In a mass spectrometer's earthed vacuum manifold, this part holds the ion lenses, octopole and skimmer in line and insulates them.

Datum: a shoulder in the manifold; distances run rearward on the ion axis.

- Ahead of the shoulder is a 64 mm bore, with two M4 threads on a 52 mm circle, upper right and lower left. A 40 × 2 O-ring lies in the shoulder.
- Behind it, 40 mm bores pass through walls at 0 to 12 and 62 to 72 mm. The pocket between them is pumped from below; gas must leave the octopole there.
- Filter rods start at 90 mm.
- Lenses, spacers and octopole supports are 27.9 mm across. The stack ends at 86 mm. The front support lies at 34 to 40 mm and must be locked; its leads come from the left.
- Lens contacts, 2.8 mm thick, plug in from above at 79 and 85 mm.
- The skimmer, 40 mm across, closes the front, with M2.5 screws on a 34 mm circle, above and below. Its spigot, 27.95 mm across and 2 mm long, reaches into the barrel and centres it.

Forces are negligible. 500 a year.

The electrodes carry different voltages inside an earthed block, so the barrel itself is the insulator. PEEK gives off little gas in vacuum and turns to close sizes. One turned tube keeps lenses, octopole and skimmer on one axis.

- **Outside:** 39.9 mm, which leaves 0.05 mm all round in the manifold's bores. A flange 62 × 4 mm covers the O-ring and takes two screws.
- **Inside:** a 28 mm bore, open at the front. The stack slides in against a 2 mm lip with a 20 mm hole. The rear end stays 2 mm from the filter rods.
- **Windows:** one on each side, 38 × 18 mm, within the pumped pocket. Gas leaves through them, and the octopole's leads lie in one while the barrel is pushed in. At 18 mm high they leave the front support held above and below.
- **Top:** two 3 mm holes for the lens contacts and an M3 thread for a set screw that locks the front support.

The 6 mm wall has room for the skimmer's M2.5 threads.

The model, in FreeCAD:

```python
"""Optics barrel.

The origin is on the axis at the barrel's rear end, 88 mm behind the shoulder; z runs forward and y up.
STAGE_X and BARREL_X are places along the instrument, where the shoulder is at 150.
"""

import math

import FreeCAD as App
import Part
from FreeCAD import Vector

UP = Vector(0, 1, 0)  # the barrel lies along z here
PITCH = {2.5: 0.45}


def bolt_circle(z, radius, count, start=45):
    angles = [math.radians(start + 360 * k / count) for k in range(count)]
    return [Vector(radius * math.cos(a), radius * math.sin(a), z) for a in angles]


STAGE_X = 150
BARREL_X, BARREL_D, BARREL_BORE, BARREL_LIP, BARREL_FLANGE = 62, 40, 28, 2, 4
LENS_T = 2
SPACER_T = 4
SUPPORT_T = 6
LENSES = [BARREL_LIP + k * (LENS_T + SPACER_T) for k in range(2)]
LENS_SOCKETS = [Vector(0, BARREL_BORE / 2, z + LENS_T / 2) for z in LENSES]
OCTO_MID = 110 + SUPPORT_T / 2 - BARREL_X
BARREL_WINDOW = (38, 18, 5)
SKIMMER_Z = STAGE_X + BARREL_FLANGE - BARREL_X
SKIMMER_T = 3
BARREL_SCREWS = bolt_circle(SKIMMER_Z, 26, 2)
SKIMMER_SCREWS = bolt_circle(SKIMMER_Z + SKIMMER_T, 17, 2, 90)


def holes(spots, d, depth=6):
    return [Part.makeCylinder(d / 2, depth, spot, Vector(0, 0, -1)) for spot in spots]


def counterbores(spots, d, height):
    return [Part.makeCylinder(d / 2, height, spot, UP) for spot in spots]


def tapped(spots, d, screw):
    """Blind threads for screws of that length: two pitches of spare thread, two more of core hole."""
    return holes(spots, d, screw + 2 * PITCH[d]) + holes(spots, d - PITCH[d], screw + 4 * PITCH[d])


length = STAGE_X - BARREL_X
barrel = Part.makeCylinder((BARREL_D - 0.1) / 2, length)
flange = Part.makeCylinder(62 / 2, BARREL_FLANGE, Vector(0, 0, length))
body = barrel.fuse(flange).removeSplitter()
body = body.cut(Part.makeCylinder(20 / 2, length + BARREL_FLANGE))
body = body.cut(Part.makeCylinder(BARREL_BORE / 2, 100, Vector(0, 0, BARREL_LIP)))

# gas leaves; the octopole's leads lie here as the barrel goes in
w, h, r = BARREL_WINDOW
window = Part.makeBox(2 * BARREL_D, h, w, Vector(-BARREL_D, -h / 2, OCTO_MID - w / 2))
window = window.makeFillet(r, [e for e in window.Edges if e.BoundBox.XLength > BARREL_D])

cuts = [window]
cuts += counterbores([socket - UP * 2 for socket in LENS_SOCKETS], 3, BARREL_D)
cuts += holes(BARREL_SCREWS, 4.5)
cuts += tapped(SKIMMER_SCREWS, 2.5, 8)
cuts += counterbores([Vector(0, 0, OCTO_MID)], 3, BARREL_D)
for tool in cuts:
    body = body.cut(tool)

result = body.removeSplitter()
Part.show(result)
```
